- The top of a conveyor leg, by which the bed is bolted to its stand.
- Below: a square steel leg, 40 x 40 with 2 mm walls, centred under it.
- Above: the lower flange of the bed's side frame, 45 wide, with two M6 nuts fixed in it 90 apart, along the frame, the leg midway.
- Screws go in from below, beside the leg.
- Loads at each leg: 700 N down when a person sits on the bed, and 20 N m tilting along the frame when someone pushes the bed lengthwise.
- It should not stand out past the frame, where people pass.
- 600 a year; indoor, washed down.

With the screws 90 apart and the leg between them, the plate is a short beam that sticks out on both sides of the tube. Tilting pulls one screw by 20 / 0.09 = 222 N, 25 mm from the tube's wall. On a plate 45 wide and 5 thick that is 222 x 25 / 187.5 = 30 MPa, so 5 mm is ample and is thick enough to stay flat when welded to the leg.

The outline is 120 x 45, the flange's own width, with 4 mm corners. That leaves 15 mm beyond each screw. The holes are 6.6, and the 25 mm from screw to leg lets a socket turn.

It is cut by laser from S235 sheet with its holes, welded to the leg and powder-coated with the stand.

The model, in FreeCAD:

```python
"""Leg plate."""

import FreeCAD as App
import Part
from FreeCAD import Vector

CLEAR = {3: 3.4, 4: 4.5, 5: 5.5, 6: 6.6, 8: 9, 10: 11, 12: 13.5, 16: 17.5}
LEG_PLATE = (120, 45, 5)
LEG_BOLT = 45


def drill(shape, places, d, depth):
    holes = [Part.makeCylinder(d / 2, depth, place - Vector(0, 0, depth)) for place in places]
    return shape.cut(holes)


def make_leg_plate():
    length, width, thickness = LEG_PLATE
    plate = Part.makeBox(length, width, thickness, Vector(-length / 2, -width / 2, -thickness))
    corners = [
        e
        for e in plate.Edges
        if e.BoundBox.ZLength > thickness / 2
    ]
    plate = plate.makeFillet(4, corners)
    return drill(plate, [Vector(side * LEG_BOLT, 0, 0) for side in (-1, 1)], CLEAR[6], thickness)


result = make_leg_plate()
Part.show(result)
```
